This piece holds the drive shaft and servo of a wafer conveyor. Datum: middle of its sole, x towards the idler end, y rearward, z up, in mm.

- **Base:** locating wall at y −32; four M5 screws from below at (±10.5, ±22).
- **Shaft:** axis x −11.5, z 123; two 10 × 19 × 5 bearings, inner faces at y ±23.5. Flat belts pull 80 N towards +x. It must lift out with its bearings and an endless toothed belt.
- **Servo:** axis x 0, z 29.7, adjustable 2 down and 1 up. Flange 40 square against y −2, body behind; pilot 30; two M4 on a 46 circle, upper −x and lower +x. Toothed belt at y −16.5.
- **Reflector arm:** two M4 at x 20, y 3 and 13.5, z 94.

Wafers and a chuck pass overhead: stay below z 136, and within x 8 above z 116. Dry room; 120 a year.

Shaft and servo must stay parallel, or the toothed belt runs to one side. So one block of 6061-T6 carries both, and its sole, servo face and bearing seats are milled from the same side.

The 19 mm bearing seats open towards −x and wrap less than half of each bearing. The flat belts pull the shaft home, and without them it lifts out. Lips with a 17 mm bore hold the bearings sideways with 0.15 mm of play at each end. The fork's arms are 9 mm wide and end at x 7 and z 135.5, inside the limits.

The belt's bay and its slot up through the bridge are open towards −x, so an endless belt can be laid in.

An 8 mm web carries the servo. Slots for pilot and screws give the 3 mm of adjustment, and windows keep the square nuts from turning.

The belts tip the bracket with 80 × 123 = 9,840 N mm. Over 30.5 mm to the sole's edge, that is about 160 N on each of the two far screws.

The part in build123d (millimetres):

```python
"""Drive bracket. Origin in the middle of its sole. The bearing seats open away from the belts' pull, so the shaft lifts out."""

import math
from build123d import *

DOWN = (0, 0, -1)
RIGHT = (1, 0, 0)
FRONT = (0, -1, 0)
HANGS = (Align.CENTER, Align.CENTER, Align.MAX)
CUT = Mode.SUBTRACT
SIDES = (-1, 1)
PITCH = {1.6: 0.35, 2: 0.4, 2.5: 0.45, 3: 0.5, 4: 0.7, 5: 0.8, 6: 1}  # ISO metric coarse
CLEARANCE = {1.6: 1.8, 2: 2.4, 3: 3.4, 4: 4.5, 5: 5.5, 6: 6.6}
NUT_SIDE = 7
BEARING_6800 = (10, 12.9, 19, 5)  # bore, inner ring, outside, width
RUNNING = 0.1
BROKEN_EDGE = 0.4


def both(x, y):
    """A place and its mirror images about both centre lines."""
    return sorted({(i * x, j * y) for i in SIDES for j in SIDES})


def across(length, middle=0):
    return middle - length / 2, middle + length / 2


def oblong(x, y, corner=0):
    """An outline between two limits each way. In all outlines, a corner's third number is its radius or, if negative, its chamfer."""
    (x0, x1), (y0, y1) = sorted(x), sorted(y)
    return [(x0, y0, corner), (x1, y0, corner), (x1, y1, corner), (x0, y1, corner)]


BASE_T = 10
SEAT_Z = BASE_T - 1
PULLEY_X = 203
PULLEY_Z = 132
BEARING_Y, BEARING_PLAY = 23.5, 0.15  # play at each lip of the fork
BEARING_SEAT_Y = BEARING_Y + BEARING_6800[3] + BEARING_PLAY
TEETH = 28
TOOTH_PITCH = 2
TOOTHED_BELT_L = 244
TOOTHED_SPAN = (TOOTHED_BELT_L - TEETH * TOOTH_PITCH) / 2
BRACKET_X, BRACKET_L, BRACKET_W, BRIDGE_Z = -191.5, 40, 64, 113
SERVO_Z = PULLEY_Z - round(math.sqrt(TOOTHED_SPAN ** 2 - (PULLEY_X + BRACKET_X) ** 2), 1)
SERVO_PILOT = 30
SERVO_PCD = 46
SERVO_TAKE_UP = (-2, 1)  # the servo slides down to tension the toothed belt, and up to fit it
SERVO_SEAT, PILOT_DEPTH, PULLEY_WAY = SERVO_PILOT + 0.1, 3, 23
SERVO_SCREWS = [(s * SERVO_PCD / 2 * math.cos(math.radians(45)), -s * SERVO_PCD / 2 * math.sin(math.radians(45))) for s in SIDES]  # x, z
FORK_X, FORK_H, FORK_T, SERVO_H, BRIDGE_H = -PULLEY_X - BRACKET_X, PULLEY_Z - SEAT_Z, 9, SERVO_Z - SEAT_Z, BRIDGE_Z - SEAT_Z
FORK_LIP, FORK_TIP, FORK_BACK, FORK_TOP, FORK_THROAT = FORK_X - 1.5, FORK_X + 4.5, FORK_X + 18.5, FORK_H + 12.5, BEARING_6800[2] - 2
WEB_Y, WEB_STEP = (-10, -2), 50
NUT_Y, NUT_WINDOW = WEB_Y[0] + 1, 4  # the servo's nuts slide in windows that keep them from turning
LOWER_SLOT, LOWER_SLOT_H = [(SERVO_SCREWS[1][0], y) for y in (NUT_Y, WEB_Y[1])], 17  # for the lower screw, up from the sole
NUT_WINDOW_Z = (SERVO_TAKE_UP[0] - NUT_SIDE / 2, SERVO_TAKE_UP[1] + NUT_SIDE / 2)
NUT_WINDOW_DEPTH = (BRACKET_L + NUT_SIDE) / 2 - SERVO_SCREWS[1][0] + RUNNING
BRACKET_SIDE = [(-BRACKET_L / 2, 0), (BRACKET_L / 2, 0), (BRACKET_L / 2, BRIDGE_H), (FORK_BACK, BRIDGE_H, 10.5), (FORK_BACK, FORK_TOP, -6), (FORK_TIP, FORK_TOP),
                (FORK_TIP, FORK_H), (FORK_LIP, FORK_H - 6), (FORK_LIP, WEB_STEP), (-BRACKET_L / 2, WEB_STEP)]
SERVO_BAY = (7.5, BRIDGE_H - 15)  # heights
BELT_BAY_X, BELT_BAY, BELT_BAY_R = 12, (15.5, BRIDGE_H - 22.5), 6.5
BELT_SLOT_X, BELT_SLOT = 6, (FORK_T - BRACKET_W / 2, WEB_Y[0])
BRACKET_SCREWS, BRACKET_THREAD = both(10.5, 22), 10
REFLECTOR_SCREW_DROP = 10
REFLECTOR_THREAD = 8.5
ENTRY_SCREWS = (3, 13.5)


def facing(way, place):
    """A location whose z points the given way."""
    return Plane(place, z_dir=way).location


def on_face(way, places):
    """Places on a face that looks the given way."""
    return Locations(*[facing(way, p) for p in places])


def underneath(z, places):
    return on_face(DOWN, [(x, y, z) for x, y in places])


def block(x, y, z, mode=Mode.ADD):
    """A pad or pocket between two limits on each axis."""
    with Locations((min(x), min(y), min(z))):
        Box(abs(x[1] - x[0]), abs(y[1] - y[0]), abs(z[1] - z[0]), align=Align.MIN, mode=mode)


def bore(d, depth):
    Cylinder(d / 2, depth, align=HANGS, mode=CUT)


def tapped(size, depth):
    """A blind thread, with its core drilled three pitches deeper."""
    bore(size, depth)
    bore(round(size - PITCH[size], 2), depth + 3 * PITCH[size])


def track(points, width):
    """The path of an end mill through the points, in a sketch."""
    for a, b in zip(points, points[1:]):
        SlotCenterPoint(((a[0] + b[0]) / 2, (a[1] + b[1]) / 2), b, width)


def outline(*corners):
    """A closed outline in a sketch, whichever way round it is given, with the radii and chamfers of its corners."""
    points = [corner[:2] for corner in corners]
    area = sum(a[0] * b[1] - b[0] * a[1] for a, b in zip(points, points[1:] + points[:1]))
    Polygon(*(points if area > 0 else points[::-1]), align=None)
    for x, y, size in (corner for corner in corners if any(corner[2:])):
        (fillet if size > 0 else chamfer)(vertices().sort_by_distance((x, y, 0))[0], abs(size))


length, side, slot_w, slot_y = across(BRACKET_L), BRACKET_W / 2, BELT_SLOT[1] - BELT_SLOT[0], sum(BELT_SLOT) / 2
web = WEB_Y[1] - WEB_Y[0]
with BuildPart() as part:
    with BuildSketch(Plane.XZ):
        outline(*BRACKET_SIDE)
    extrude(amount=side, both=True)
    chamfer(part.faces().filter_by(Axis.Y).edges(), BROKEN_EDGE)
    block(length, across(BRACKET_W - 2 * FORK_T), (BRIDGE_H, FORK_TOP), CUT)  # between the fork's arms
    block(length, (WEB_Y[1], side), SERVO_BAY, CUT)
    with BuildSketch(Plane.XZ.offset(side)):  # the toothed belt's bay
        outline(*oblong((-BRACKET_L, BELT_BAY_X), BELT_BAY, BELT_BAY_R))
    extrude(amount=-(side + WEB_Y[0]), mode=CUT)
    with BuildSketch(Plane.XY.offset(BRIDGE_H)):  # its way up through the bridge
        track([(-BRACKET_L, slot_y), (BELT_SLOT_X - slot_w / 2, slot_y)], slot_w)
    extrude(amount=BELT_BAY[1] - BELT_BAY_R - BRIDGE_H, mode=CUT)
    with on_face(FRONT, [(FORK_X, -side, FORK_H)]):
        bore(FORK_THROAT, BRACKET_W)
    with on_face(FRONT, [(FORK_X, -BEARING_SEAT_Y, FORK_H)]):
        bore(BEARING_6800[2], 2 * BEARING_SEAT_Y)  # 6800 bearings
    for (x, z), width, depth in (((0, 0), SERVO_SEAT, PILOT_DEPTH), ((0, 0), PULLEY_WAY, web), (SERVO_SCREWS[0], CLEARANCE[4], web)):
        with BuildSketch(Plane.XZ.offset(-WEB_Y[1])):  # slots for the servo's pilot, pulley and upper screw
            track([(x, SERVO_H + z + shift) for shift in SERVO_TAKE_UP], width)
        extrude(amount=depth, mode=CUT)
    with BuildSketch():
        track(LOWER_SLOT, CLEARANCE[4])
    extrude(amount=LOWER_SLOT_H, mode=CUT)
    for s, (_, z) in zip(SIDES, SERVO_SCREWS):
        with BuildSketch(Plane.YZ.offset(s * BRACKET_L / 2)):
            track([(NUT_Y - NUT_WINDOW / 2, SERVO_H + z + end) for end in NUT_WINDOW_Z], NUT_WINDOW)
        extrude(amount=-s * NUT_WINDOW_DEPTH, mode=CUT)
    with underneath(0, [p for p in BRACKET_SCREWS if p[1] < 0]):
        tapped(5, BRACKET_THREAD)
    with underneath(0, [p for p in BRACKET_SCREWS if p[1] > 0]):
        bore(5, SERVO_BAY[0])  # tapped through
    with on_face(RIGHT, [(length[1], y, BRIDGE_H - REFLECTOR_SCREW_DROP) for y in ENTRY_SCREWS]):
        tapped(4, REFLECTOR_THREAD)

result = part.part
```
